- Job: hold two bearing plates of a camera car's centre drive parallel, in line and at a fixed distance.
- Datum: the gear shaft's axis. The pillars stand 40 mm to either side of it and 21 mm below.
- The plates' facing sides are 34 mm apart. Each has a round seat for the pillar, 12 mm across and 3 mm deep.
- An M5 screw runs through each pillar from one plate into a thread in the other, and clamps with about 3 kN.
- A gear of 72 mm outside diameter turns on the shaft between the plates.
- The gear mesh pushes the plates sideways with up to 136 N.
- Inside a closed body, dry.
- 120 a year.

The pillar has to locate as well as space, so its ends enter both seats. The length is 34 + 2 × 3 = 40 mm. I keep one diameter throughout, 11.98 mm. It slips into the 12 mm seats with 0.02 mm of clearance and needs no shoulders.

The pillar's centre is 45.2 mm from the shaft. Less the gear's 36 mm radius and the pillar's 6 mm, about 3 mm stays free.

A 5.5 mm bore clears the screw. That leaves 78 mm² at the chamfered ends, so 3 kN gives 38 MPa, which 6061-T6 carries easily. The part is turned from bar, with both ends faced square, because their distance sets the gap between the plates. Chamfers of 0.3 mm on the outer edges lead it into the seats.

The model, in CadQuery:

```python
"""Gear pillar, drawn about its own axis with one end at z = 0. The gear shaft runs parallel to z, 45.2 mm away."""

import cadquery as cq

PLATE_T = 10
MOTOR_PLATE_X, GEAR_PLATE_X = 78, 34
PILLAR_D = 12
PILLAR_SEAT = 3
CLEAR = {3: 3.4, 4: 4.5, 5: 5.5, 6: 6.6, 8: 9}
SLIP = 0.02

PLATES_APART = MOTOR_PLATE_X - GEAR_PLATE_X - PLATE_T
PILLAR_L = PLATES_APART + 2 * PILLAR_SEAT

result = (
    cq.Workplane("XY")
    .circle((PILLAR_D - SLIP) / 2)
    .extrude(PILLAR_L)
    .faces("<Z or >Z")
    .edges()
    .chamfer(0.3)
    .cut(cq.Workplane("XY").circle(CLEAR[5] / 2).extrude(PILLAR_L))
)
```
